One motor must both spin a robot's mop pad and lift it off the carpet. Design the wheel between its worm and the pad's spindle.

Datum: spindle axis, at the height of the worm's axis, which passes 20 mm to the side. The single-start brass worm has module 0.8 and 8 mm pitch diameter; the reduction is 40:1. The wheel runs in two ball bearings: 15 mm bore from −11 to −6 mm, and 20 mm bore from 6 to 13 mm. The case leaves a radius of 17.5 mm.

The spindle is 12 mm thick, with a 3 mm steel cross pin, 16 mm long, at 1.5 mm. Clockwise from above, the wheel drives the pin with up to 0.25 N m, while the pad may sink 1.5 mm. Anticlockwise, with the spindle held, it must raise the pin 10 mm against about 8 N. Greased; 200,000 a year.

Acetal slides well on a steel pin and a brass worm, and moulding gives teeth and cams in one piece.

Inside the hollow wheel are two ramps, one for each end of the pin. They rise 10 mm in 120°, or 30 mm per turn. Lifting 8 N then takes 8 × 30 / 2π = 38 N mm before friction, far below what the drive gives. Forward, upright walls at the ramps' ends push the pin, which can still slide up and down them as the floor varies. The ramps run on downward for the extra 1.5 mm.

The rim has 40 teeth, 6 mm wide. A worm wants teeth slanted by 5.7°, but straight ones leave the mould without turning, so I make them 0.15 mm thinner, which leaves the play that the slant needs. The tooth load is 0.25 / 0.016 = 16 N.

Stepped journals of 15 and 20 mm carry the bearings against shoulders. The wide upper one leaves room inside for the pin to rise.

CAD program (CadQuery, mm):

```python
"""Left mop wheel. Heights count from the floor; the datum, the height of the worm's axis, is at z = 37."""

import math
import cadquery as cq

DRAFT = 0.6
MOP_LIFT = 10
WORM_MODULE = 0.8
WORM_TEETH = 40
WORM_Z = 37
SPINDLE_D = 12
RAMP_TURN = 120
MOP_REACH = 1.5
PIN_Z, REACH_TURN = WORM_Z + MOP_REACH, RAMP_TURN * MOP_REACH / MOP_LIFT
MOP_BEARINGS = (26, 43)


def polar(r, a):
    """The point at r, a degrees from +x toward +y."""
    return r * math.cos(math.radians(a)), r * math.sin(math.radians(a))


def teeth(module, count, backlash):
    """The corners of a 20 degree involute gear with a gap toward +x, as (root, foot, flank, tip) for each side of each tooth."""
    pitch, angle = module * count / 2, math.radians(20)
    base, tip, root = pitch * math.cos(angle), pitch + module, pitch - module * 1.25
    involute = lambda r: math.tan(math.acos(base / r)) - math.acos(base / r)
    thick = module * math.pi / 2 - backlash / 2
    half = lambda r: math.degrees(thick / (2 * pitch) + involute(pitch) - involute(max(r, base)))
    radii = (root, base, 0.55 * base + 0.45 * tip, tip)
    for k in range(count):
        a = (k + 0.5) * 360 / count
        yield [[polar(r, a + side * half(r)) for r in radii] for side in (-1, 1)]


def gear(module, count, backlash, z0, z1):
    sketch = cq.Workplane("XY", origin=(0, 0, z0))
    for k, (rise, fall) in enumerate(teeth(module, count, backlash)):
        sketch = sketch.lineTo(*rise[0]) if k else sketch.moveTo(*rise[0])
        sketch = (
            sketch.lineTo(*rise[1])
            .threePointArc(rise[2], rise[3])
            .lineTo(*fall[3])
            .threePointArc(fall[2], fall[1])
            .lineTo(*fall[0])
        )
    return sketch.close().extrude(z1 - z0)


def bore(d, z0, z1):
    """A round cutter, true at z0 and narrowing by the draft to z1."""
    depth = abs(z1 - z0)
    return cq.Workplane(obj=cq.Solid.makeCone(
        d / 2, d / 2 - depth * math.tan(math.radians(DRAFT)), depth,
        cq.Vector(0, 0, z0), cq.Vector(0, 0, z1 - z0),
    ))


RAMP_LEAD = MOP_LIFT * 360 / RAMP_TURN
WHEEL_FACE = (WORM_Z - 3, WORM_Z + 3)

low, high = MOP_BEARINGS

# straight teeth, with backlash for the worm's 5.7 degree lead
wheel = gear(WORM_MODULE, WORM_TEETH, 0.3, *WHEEL_FACE)
wheel = wheel.cut(bore(26, WHEEL_FACE[1], WHEEL_FACE[0] + 2))

hub = (
    cq.Workplane("XZ")
    .polyline([
        (0, low), (7.495, low), (7.545, low + 5), (8.8, low + 5), (8.9, WHEEL_FACE[0]),
        (11, WHEEL_FACE[0]), (10.9, high), (10.045, high), (9.98, high + 6.6), (0, high + 6.6),
    ])
    .close()
    .revolve(360, (0, 0, 0), (0, 1, 0))
)
wheel = wheel.union(hub).cut(bore(17.4, high + 6.6, WHEEL_FACE[0]))

for start in (0, 180):
    sections = []
    for a in range(-33, RAMP_TURN + 21, 17):
        bottom, top = WHEEL_FACE[0] - 0.5, PIN_Z - 1.95 + RAMP_LEAD * a / 360
        corners = [(5.6, bottom), (9.3, bottom), (9.3, top), (5.6, top)]
        sections.append(cq.Wire.makePolygon([cq.Vector(*polar(r, start - a), z) for r, z in corners], close=True))
    wheel = wheel.union(cq.Workplane(obj=cq.Solid.makeLoft(sections)))

    face = [polar(r, start + REACH_TURN + math.degrees(math.asin(1.55 / r))) for r in (5.6, 9.3)]
    back = [polar(r, start + 180 - RAMP_TURN - math.degrees(math.asin(1.55 / r))) for r in (9.3, 5.6)]
    wall = (
        cq.Workplane("XY", origin=(0, 0, WHEEL_FACE[0]))
        .polyline(face + back)
        .close()
        .extrude(high + 6.4 - WHEEL_FACE[0], taper=0.2)
    )
    wheel = wheel.union(wall)

wheel = wheel.cut(bore(SPINDLE_D + 0.5, low, WHEEL_FACE[0]))
wheel = wheel.cut(bore(SPINDLE_D + 0.7, high + 7, WHEEL_FACE[0]))

result = wheel
```
